Each arm of a small racing quadcopter ends in a motor that meets gates, walls and floors. This part takes the blow at the arm's tip. The datum is the motor axis at the top of the arm, x outward.

- Arm: 2 mm thick, ending in a round pad 11.6 mm across; 7.5 mm wide inward of it.
- Motor: base 10 mm across and 2 mm high on the pad; the spinning bell, 13.5 mm across, starts 3.4 mm up. Three leads, together 3 mm wide, leave the base inward along the top of the arm. The propeller above the bell is 51 mm across.
- Three motor screws come from below on a 6.6 mm circle, one pointing outward, with heads 2.5 mm across. They must stay tight.
- Arm covers end 5.2 mm inward of the axis.
- Load: a 20 N knock from below.
- A pilot fits it by hand before the motor goes on.
- Quantity: 600 a year.

A shoe of TPU can stretch over the pad and needs no fastener of its own. Its pocket is 0.15 mm smaller all round than the arm, and a lip stands 0.7 mm over the pad's edge. The lip's opening is 10.2 mm, which clears the 10 mm motor base, and a cone above it leads the arm in. Inward the lip is open, 7.2 mm wide, for the motor's leads.

The tip reaches 9.9 mm from the axis, 3 mm beyond the bell, so a wall hit level meets rubber before it meets the motor. The guard does not shield the propeller, which reaches over 15 mm further out and strikes first. The sole is 1.4 to 1.9 mm thick under the pad and passes a knock straight into the arm. The top stops at 2 mm, leaving 1.4 mm to the bell.

Three 2.9 mm holes let the screw heads through to bear on the metal; clamped on TPU they would work loose as it creeps.

At 600 a year it is moulded. The section is widest at its waist, where the tool parts, and the lip is soft enough to strip off the core.

CAD program (CadQuery, mm):

```python
"""Motor guard. A shoe that snaps round the arm's tip, about the middle of the motor's seat, +x outboard. The motor screws pass it and bear on the plate."""

import cadquery as cq

PLATE_Z, PLATE_T = 18, 2
DECK = PLATE_Z + PLATE_T
ARM_W, PAD_D, PLATE_FILLET = 7.5, 11.6, 1.5
GRIP = 0.15  # how much smaller the pocket is than the arm, all round
GUARD_ROWS = [(-4.9, 5.4, 6.4, 5.7, 16.1, 18.6, 20.8, 22), (0.2, 7.4, 9, 8.1, 16.1, 18.6, 20.8, 22), (2.2, 7.1, 8.8, 7.9, 16.1, 18.6, 20.8, 22),
              (8.4, 3.1, 5.1, 4, 16.9, 19.1, 20.6, 22), (9.9, 2.2, 4.2, 3.2, 17.2, 19.2, 20.5, 21.2)]
GUARD_LIP, GUARD_HOLE = 0.7, 2.9  # lip over the arm's tip, and room for the motor screws' heads
BASE_T = 2
MOTOR_PCD = 6.6


def both_sides(half):
    """A closed outline from its right half."""
    return [*half, *[(-a, b) for a, b in reversed(half) if a]]


def guard_room():
    """What the arm's tip and the motor's base take out of a guard."""
    lip = PAD_D / 2 - GUARD_LIP
    arm_w = ARM_W - 2 * GRIP
    arm = (
        cq.Workplane("XY", origin=(-PAD_D, 0, -PLATE_T))
        .box(PAD_D, arm_w, PLATE_T, centered=(False, True, False))
    )
    tip = (
        cq.Workplane("XY", origin=(0, 0, -PLATE_T))
        .circle(PAD_D / 2 - GRIP)
        .extrude(PLATE_T)
        .union(arm)
        .edges("|Z")
        .edges(">>X[1]")  # where the arm meets the round pad
        .fillet(PLATE_FILLET + GRIP)
    )
    # a cone leads the arm in past the lip
    base = (
        cq.Workplane("XZ")
        .polyline([(0, 0), (lip, 0), (lip, BASE_T / 2), (lip + 2 * GUARD_LIP, 1.5 * BASE_T), (0, 1.5 * BASE_T)])
        .close()
        .revolve(360, (0, 0, 0), (0, 1, 0))
    )
    channel = (
        cq.Workplane("XY", origin=(-PAD_D, 0, 0))
        .box(PAD_D, arm_w, 1.5 * BASE_T, centered=(False, True, False))
    )
    return tip.union(base).union(channel)


room = guard_room()
sections = []
for x, below, waist, above, *heights in GUARD_ROWS:
    outline = both_sides([(y, z - DECK) for y, z in zip((below, waist, waist, above), heights)])
    sections.append(cq.Wire.makePolygon([cq.Vector(x, y, z) for y, z in outline], close=True))

screw_holes = (
    cq.Workplane("XY")
    .polarArray(MOTOR_PCD / 2, 0, 360, 3)
    .circle(GUARD_HOLE / 2)
    .extrude(-3 * PLATE_T)
)
guard = cq.Workplane(obj=cq.Solid.makeLoft(sections, True)).cut(room).cut(screw_holes)

result = guard
```
